- Two of these close the side gaps where a turning ring enters a sealed compartment through its lid.
- Datum: the ring's axis. The pads lie behind it, one on each side, between 18.5 and 23.5 mm from the centre line.
- Each rubs on the ring's round edge, radius 38.2 mm, and on a fixed wall of the same radius just below it.
- The lid's pocket reaches out to radius 42 mm.
- Height between the foam gasket below and a felt strip above: 5.7 mm.
- The ring turns 16.6° and back at each tool change, greased.
- Dust and splashes, IP54.
- 800 a year.

A rubber lip would drag on the ring and need a mould. Oiled felt slides, holds oil and can be cut flat from sheet, so that is the choice.

The pad is a curved block 5 mm wide, filling its pocket. Its outer edge follows radius 42. Its inner edge is cut to radius 37.7, so it presses 0.5 mm into the ring and into the wall below, and bridges the joint between them.

At 6 mm thick it is 0.3 mm taller than its gap, which closes the corners against gasket and strip. It is a plain prism, so the same piece turned over fits the other side. Glue in the lid's pocket stops the ring from dragging it out.

The model, in build123d:

```python
"""Wiper pad."""

from build123d import *

RING_R = 38.2
WIPER_W = 47
WIPER_BITE = 0.5
PAD_R = 42
PAD_W = 5
PAD_T = 6


def prism(outline, z0, z1, mode=Mode.ADD):
    extrude(Pos(0, 0, z0) * outline, z1 - z0, dir=(0, 0, 1), mode=mode)


def pad_outline():
    with BuildSketch() as pads:
        Circle(PAD_R)
        Circle(RING_R - WIPER_BITE, mode=Mode.SUBTRACT)
        Rectangle(PAD_R, WIPER_W, align=(Align.MAX, Align.CENTER), mode=Mode.INTERSECT)
        Rectangle(3 * PAD_R, WIPER_W - 2 * PAD_W, mode=Mode.SUBTRACT)
    return pads.sketch


with BuildPart() as pad:
    prism(pad_outline().faces().sort_by(Axis.Y)[0], 0, PAD_T)

result = pad.part
```
